Once a forklift's relief valve has been set and locked, the end of its setting screw needs a cover against water, paint and idle hands.

- The screw has a 3/8-32 thread. Depending on the setting, it stands 3.5 to 5.9 mm above its locknut.
- The locknut is 6 mm thick and 25.4 mm across flats; the cover tightens against it.
- It must come off with a spanner whenever the pressure is reset.
- It must not touch the end of the screw before it seats.
- Outdoors, hosed down.
- 2,000 a year.

The cover is a closed nut. Its thread is 7.2 mm deep in a hole of 8.4, so the screw's highest 5.9 mm never reaches the bottom and the cap always seats on the locknut. At the other end of the range, 3.5 mm still gives more than four turns, enough for a part that carries no load.

It is turned from hexagon bar in free-cutting steel, 20.6 mm across flats, so it bears fully on the wider locknut and leaves that free for its own spanner. The length is 10.5 mm, with 2.1 mm of metal over the hole. The outer end has a shallow round recess and a dimple, where 1.3 mm remains. Paint protects it outside.

The part in CadQuery (millimetres):

```python
"""Relief cap."""

from math import cos, radians, tan
import cadquery as cq

UNEF_3_8 = (9.525, 0.794, 8.7)
ACORN_AF = 20.637
ACORN_L = 10.5
ACORN_RING, ACORN_DIMPLE = (9, 0.4), (4, 0.8)
ACORN_TAP, ACORN_DRILL = 7.2, 8.4


def hexagon(af, start, stop):
    """A length of hexagon bar with both ends chamfered at 30 degrees."""
    inner, outer = af / 2 - 0.3, 0.6 * af
    drop = (outer - inner) * tan(radians(30))
    turned = (
        cq.Workplane("XZ")
        .polyline([(0, start), (inner, start), (outer, start + drop), (outer, stop - drop), (inner, stop), (0, stop)])
        .close()
        .revolve(360, (0, 0, 0), (0, 1, 0))
    )
    return (
        cq.Workplane("XY")
        .workplane(offset=start)
        .polygon(6, af / cos(radians(30)))
        .extrude(stop - start)
        .intersect(turned)
    )


result = (
    hexagon(ACORN_AF, 0, ACORN_L)
    .faces("<Z").workplane()
    .cboreHole(UNEF_3_8[2], UNEF_3_8[0], ACORN_TAP, ACORN_DRILL)
    .faces(">Z").workplane()
    .cboreHole(ACORN_DIMPLE[0], *ACORN_RING, ACORN_DIMPLE[1])
)
```
